Behind the front of a door-mounted controller sits an LCD module, soldered to the circuit board by its pins along one edge only. We want a seal between the module and the plastic case that keeps dust out of the window and holds the module down on the board.

Measured from the window's middle:

- the window in the case is 70 × 39 mm;
- the module's front is 78 × 47 and lies 1.5 mm behind the case's inner face;
- a moulded frame on the case surrounds the module, 79.4 × 48.4 inside at its foot.

Nothing of the gasket may show in the window. The board shouldn't be loaded with more than 30 N. Plant rooms reach 40 °C. Yearly need: 500.

With 1.5 mm between module and case, 2 mm of foam is squeezed by a quarter. That closes the gap all round, even if the module sits slightly askew on its pins.

Soft EPDM foam presses with about 20 kPa at that squeeze. On the module's face this gives (78 × 47 − 72 × 41) × 0.02 = 14 N, enough to hold the module on the board and within the 30 N allowed.

The opening is 72 × 41 mm, so its edge lies 1 mm behind the window's edge on each side as long as the gasket is centred. Outside, 78.4 × 47.4 covers the module and leaves 0.5 mm to the moulded frame, which keeps the gasket in place during assembly without glue. The strip between is 3.2 mm wide.

The opening is this large because the gasket can shift: if it lies against the frame on one side, it has moved by 0.5 mm. Its edge then still stays 0.5 behind the window's edge. With an opening of 70.4 × 39.4, only 0.2 behind, 0.3 mm of foam would stand in the window.

A steel-rule die cuts it from sheet in one stroke, corners included.

The model, in build123d:

```python
"""Display gasket. At its free height; it presses the display onto the board and keeps dust from the window"""

from build123d import *

WINDOW = (70, 39)
DISPLAY_SEAL_T = 2
CUT = Mode.SUBTRACT


def pad(size, z0, z1, r=0, at=(0, 0), taper=0, mode=Mode.ADD):
    """A rounded rectangle from z0 to z1, narrowing by the taper."""
    with BuildSketch(Plane.XY.offset(z0), mode=Mode.PRIVATE) as face:
        with Locations(at):
            RectangleRounded(*size, r) if r else Rectangle(*size)
    extrude(face.sketch, z1 - z0, taper=taper, mode=mode)


def grown(size, by):
    return size[0] + 2 * by, size[1] + 2 * by


with BuildPart() as gasket:
    pad(grown(WINDOW, 4.2), 0, DISPLAY_SEAL_T, 1.5)
    pad(grown(WINDOW, 1), 0, DISPLAY_SEAL_T, 1.5, mode=CUT)  # out of sight even if the gasket lies against the frame

result = gasket.part
```
